A toy aircraft's battery is taken out for every charge, through a door in its underside. The toy rules want a tool to open it and no loose screw.

Take the underside's centre as datum, z upward. The opening is 44.3 wide and runs from y -14.15 to 12.65. A step round it lies at z 1.05. Two slots at x ±11.5, 4.4 wide, go through the front wall above z 0.9. At the back the tray offers a recess 13 wide: 8.8 high as far as y 16.9, then 1.6 high to y 22.9. In it is an edge to hook behind, at y 16.9, its upper side at z 2.5. An M1.6 threaded insert stands at y 19.5 from z 4.2; the screw has a 1.15 neck, 3.6 long, under its head.

The 10 mm thick cell rests on the door and is pressed down with about 3 N. It runs warm. 100,000 doors a year.

The door hooks in at the front, snaps at the back and is then locked by its screw. All of it is one ABS moulding.

The plate is 44 x 26.5 x 0.95. Two lugs, 4 wide, enter the front slots. At the back a U-shaped spring rises 8 into the recess, 11.4 wide and 1.15 thick. That height gives the legs length to bend, so a fingernail can draw the tab back; I estimate 6 N, to be tested. Two barbs catch the edge by 0.5. Slits 0.6 wide beside the spring's root free it from the plate.

The screw hole is 1.35. The M1.6 thread is driven through it once, and the screw then hangs by its 1.15 neck, so it can't be lost.

Triangular vents let air to the cell and save mass. The gap between tab and barbs can't be drawn in the plate's direction, so one slide forms it.

The model, in build123d:

```python
"""Battery door."""

import math
from build123d import *

WALL, THIN = 1, 0.9
NODE = 11.5  # lattice crossings from the middle, both ways
DOOR_HALF = 22
DOOR_Y = (-14, 12.5)
DOOR_THICK = 0.95
DOOR_SLIT = (0.6, 3.5)  # wide and long, on each side of the latch
TRAY_WALL = THIN
LUG_X, LUG_W = 11.5, 4
LATCH_HALF = 5.7
LATCH_LEG = 16.7
LATCH_END = 22
LATCH_H, LATCH_LEAN, LATCH_THICK = 8, 0.8, 1.15
LATCH_SCREW_Y, LATCH_SEAT = 19.5, 0.6
LATCH_LEDGE = (LATCH_LEG + 0.2, LATCH_SEAT + WALL + TRAY_WALL)  # y and z of the tray's edge that the barbs hook over
BARB, BARB_W = 0.5, 2.6
DOOR_NECK_HOLE = 1.35
TRIANGLE = (1, 3.8)  # base and tip of a door vent from the middle of its pair


def slab(xs, ys, zs, draft=0):
    """A block that narrows by its draft from the first height to the second."""
    with BuildPart() as solid:
        for z in zs:
            less = 2 * abs(z - zs[0]) * math.tan(math.radians(draft))
            with BuildSketch(Plane.XY.offset(z)):
                with Locations((sum(xs) / 2, sum(ys) / 2)):
                    Rectangle(abs(xs[1] - xs[0]) - less, abs(ys[1] - ys[0]) - less)
        loft(ruled=True)
    return solid.part


def pegs(places, d, zs, draft=0):
    """Round bosses or core pins, d across at the first height and narrowing to the second."""
    high = abs(zs[1] - zs[0])
    radii = [d / 2, d / 2 - high * math.tan(math.radians(draft))][::1 if zs[1] > zs[0] else -1]
    with BuildPart() as solid:
        with Locations(*[(x, y, sum(zs) / 2) for x, y in places]):
            if draft:
                Cone(*radii, high)
            else:
                Cylinder(d / 2, high)
    return solid.part


def both(half):
    return -half, half


base, tip = TRIANGLE
pairs = [(x, y, 90) for x in (-NODE, 0, NODE) for y in both(NODE / 2)]
pairs += [(x * NODE / 2, 0, 0) for x in (-3, -1, 1, 3)] + [(x, -NODE, 0) for x in both(NODE / 2)]
near, far, crown, tab = DOOR_Y[1] - WALL, LATCH_LEG, LATCH_LEG - LATCH_LEAN, LATCH_SEAT + WALL
point, hook, inside = LATCH_LEDGE[0] + BARB, LATCH_LEDGE[1] + 0.05, LATCH_H - LATCH_THICK
with BuildPart() as door:
    add(slab(both(DOOR_HALF), DOOR_Y, (0, DOOR_THICK)))
    with BuildSketch() as vents:
        for x, y, turn in pairs:
            with Locations(*[Location((x, y), turn + flip) for flip in (0, 180)]):
                Polygon((base, base - tip), (tip, 0), (base, tip - base), align=None)
        with Locations((0, DOOR_Y[0] + WALL)):
            Rectangle(2 * DOOR_HALF, 2 * DOOR_HALF, align=(Align.CENTER, Align.MIN), mode=Mode.INTERSECT)
        fillet(vents.vertices(), 0.2)
        with Locations(*[(x, DOOR_Y[1]) for x in both(LATCH_HALF + DOOR_SLIT[0] / 2)]):
            SlotOverall(2 * DOOR_SLIT[1], DOOR_SLIT[0], rotation=90)
    extrude(amount=DOOR_THICK, mode=Mode.SUBTRACT)
    with BuildSketch(Plane.YZ) as spring:  # U-shaped latch; a nail draws its tab back with about 6 N
        Polygon((near, 0), (near + LATCH_THICK, 0), (near + LATCH_THICK + 0.1, inside), (crown - LATCH_THICK + 0.1, inside), (far - LATCH_THICK, LATCH_SEAT),
                (LATCH_END, LATCH_SEAT), (LATCH_END, tab - 0.06), (far - 0.1, tab), (crown, LATCH_H), (near + 0.1, LATCH_H), align=None)
        fillet(spring.vertices().group_by(Axis.Y)[-2], 0.5)
        fillet(spring.vertices().group_by(Axis.Y)[-1], 0.5 + LATCH_THICK)
    extrude(amount=LATCH_HALF, both=True)
    for side in (1, -1):  # barbs
        with BuildSketch(Plane.YZ.offset(side * LATCH_HALF)):
            Polygon((crown, hook), (point, hook), (point, hook + 0.3), (crown, hook + 3.2), align=None)
        extrude(amount=BARB_W, dir=(-side, 0, 0))
    add(pegs([(0, LATCH_SCREW_Y)], DOOR_NECK_HOLE, (0, LATCH_H)), mode=Mode.SUBTRACT)
    for x in both(LUG_X):  # lugs
        add(slab((x - LUG_W / 2, x + LUG_W / 2), (DOOR_Y[0] - 1.4, DOOR_Y[0] + 1), (TRAY_WALL, TRAY_WALL + DOOR_THICK)))

result = door.part
```
